Each side brush of a robot sweeper hangs on a swinging steel arm. The hub gives that arm its pivot.

- Arm: 5 mm steel plate with a 20.2 mm hole. The hub stands on top of it, square to it.
- Pivot pin: 12 mm. Between its collar above and its end washer below are 53.5 mm.
- Two plastic bushes run on the pin, one at each end: 16.09 mm outside, 4.2 mm long, with flanges 2.5 mm thick. Allow 0.5 mm of end play.
- A return spring, 14 mm across, passes 20 mm above the arm's underside, with its axis 20.8 mm from the pivot's.
- Worst load: 250 N upward at the brush, 108 mm from the pivot.
- The arm swings 60 degrees, close to a dusty floor.
- 400 a year.

Taking flanges and play from 53.5 mm leaves a hub 48 mm long. I use all of it, because length keeps the bushes' load down: 250 N x 108 mm is 27 N m, and over about 44 mm between bushes that is some 620 N on each.

The spring limits the outside. Its near side passes 13.8 mm from the pivot's axis, so a 24 mm hub clears it by 1.8 mm. With a 16 mm bore the tube sees 25 MPa. At the foot a 20 mm spigot fills the arm's hole. Even without help from the weld, it would see 58 MPa.

Mild steel is enough and welds readily to the arm. The hub is turned from bar. Welding pulls it a little, so the bush seats are reamed in line afterwards, and hub and arm are then zinc-plated together.

CAD program (FreeCAD, mm):

```python
"""Arm hub."""

import FreeCAD as App
import Part
from FreeCAD import Vector

ARM_T = 5
HUB_D = 24
HUB_L = 48


def turned(*points):
    """Revolves the section of (diameter, z) points about z."""
    section = [Vector(d / 2, 0, z) for d, z in points]
    face = Part.Face(Part.makePolygon(section + section[:1]))
    return face.revolve(Vector(0, 0, 0), Vector(0, 0, 1), 360)


result = turned((16, 0), (19.4, 0), (20, 0.3), (20, ARM_T), (HUB_D, ARM_T), (HUB_D, HUB_L - 0.5), (HUB_D - 1, HUB_L), (16.6, HUB_L), (16, HUB_L - 0.3))
Part.show(result)
```
